Please design the moving half of an upright hinge for a screen arm. It turns by hand on a fixed 30 mm stem and must stay where it is left, with a drag the fitter can adjust.

Datum is the stem's axis and the top of a plastic thrust washer, 48 mm outside, on which the part rests. A steel tube, 25 mm wide and 31 mm high at its end, meets it 19.5 mm from the axis and is welded on; the weld bead must not reach the washer. A fixed 5 mm steel pin stands 5 mm above the washer at 19.5 mm radius. The swing has to end on that pin, after 90° in all, with the pin opposite the tube at mid-swing.

At the worst hinge the arm and screen hang out 628 mm and bring about 45 Nm. Each cart has three, so 60 a year.

The tube is welded steel, so the hub is S235 too, turned to 50 mm outside with a 30.2 mm bore. A flat milled 19.5 mm from the axis is 31 mm wide and gives the 25 mm tube about 3 mm each side for its weld.

Height follows from the bead. At 41 mm there are 5 mm above and below the tube, so a 2 mm fillet stays off the washer. The same height steadies the hinge. The 0.2 mm of play lets it lean 0.2 / 41, which is about 3 mm at the screen, and I accept that.

The stop is an arc milled into the underside, 6 mm wide and 6 mm deep, so the 5 mm pin never touches its floor. Its centre line spans 87°, and the pin's half millimetre of room at each end makes that 90°. The wall left toward the bore is only 1.4 mm, but the pin pushes on the groove's ends, not on that wall.

An M6 thread at half height takes a nylon-tipped screw that sets the drag.

CAD program (build123d, mm):

```python
"""Turning hub. The arc in its underside runs on a pin, which ends the swing."""

import math
from build123d import *

LEAD_IN = 0.5
POST = 30
POST_PLAY = 0.2
HUB = 50
HUB_FLAT = 19.5
HUB_DIMPLE = 10
HUB_HEIGHT = 41  # 5 over and under the tube, for a weld bead of 2 that clears the thrust washer
SWING_SPAN = 90
STOP_PIN = 5
STOP_PIN_RADIUS = 19.5
STOP_GROOVE = 6
STOP_DEPTH = 6
TO_X = Rot(0, 90, 0)


def half_section(*corners):
    """A sketch on XZ through (r, z) corners; a third number chamfers that corner."""
    points = []
    for before, corner, after in zip(corners[-1:] + corners[:-1], corners, corners[1:] + corners[:1]):
        here = Vector(*corner[:2])
        points += [here + (Vector(*other[:2]) - here).normalized() * corner[2] for other in (before, after)] if len(corner) > 2 else [here]
    with BuildSketch(Plane.XZ) as section:
        Polygon(*points, align=None)
    return section.sketch


def cut_at(places, *corners):
    with BuildPart() as cutter:
        revolve(half_section(*corners), Axis.Z)
    with Locations(*places):
        add(cutter.part, mode=Mode.SUBTRACT)


def holes(places, d, depth, above=1):
    """Plain or tapped holes that run out into the open. A place's z points out of the work."""
    cut_at(places, (0, above), (d / 2, above), (d / 2, -depth), (0, -depth))


HUB_SCREW = Rot(0, 0, -150) * Pos(HUB / 2, 0, HUB_HEIGHT / 2) * TO_X


def plain_hub():
    bore = (POST + POST_PLAY) / 2
    with BuildPart() as hub:
        revolve(half_section((bore, 0, LEAD_IN), (HUB / 2, 0, LEAD_IN), (HUB / 2, HUB_HEIGHT, 1), (bore, HUB_HEIGHT, LEAD_IN)), Axis.Z)
        with Locations((HUB_FLAT, 0, 0)):
            Box(HUB, HUB, HUB_HEIGHT, align=(Align.MIN, Align.CENTER, Align.MIN), mode=Mode.SUBTRACT)
        holes([HUB_SCREW], 6, HUB / 2)
        cut_at([HUB_SCREW], (0, 0), (HUB_DIMPLE / 2, 0), (0, -HUB_DIMPLE / 2))
    return hub.part


def stop_track():
    trim = math.degrees((STOP_GROOVE - STOP_PIN) / 2 / STOP_PIN_RADIUS)
    with BuildLine() as track:
        CenterArc((0, 0), STOP_PIN_RADIUS, 180 - SWING_SPAN / 2 + trim, SWING_SPAN - 2 * trim)
    return track.line.edge()


track = stop_track()
with BuildPart() as hub:
    add(plain_hub())
    with BuildSketch():
        SlotArc(track, STOP_GROOVE)
    extrude(amount=STOP_DEPTH, mode=Mode.SUBTRACT)

result = hub.part
```
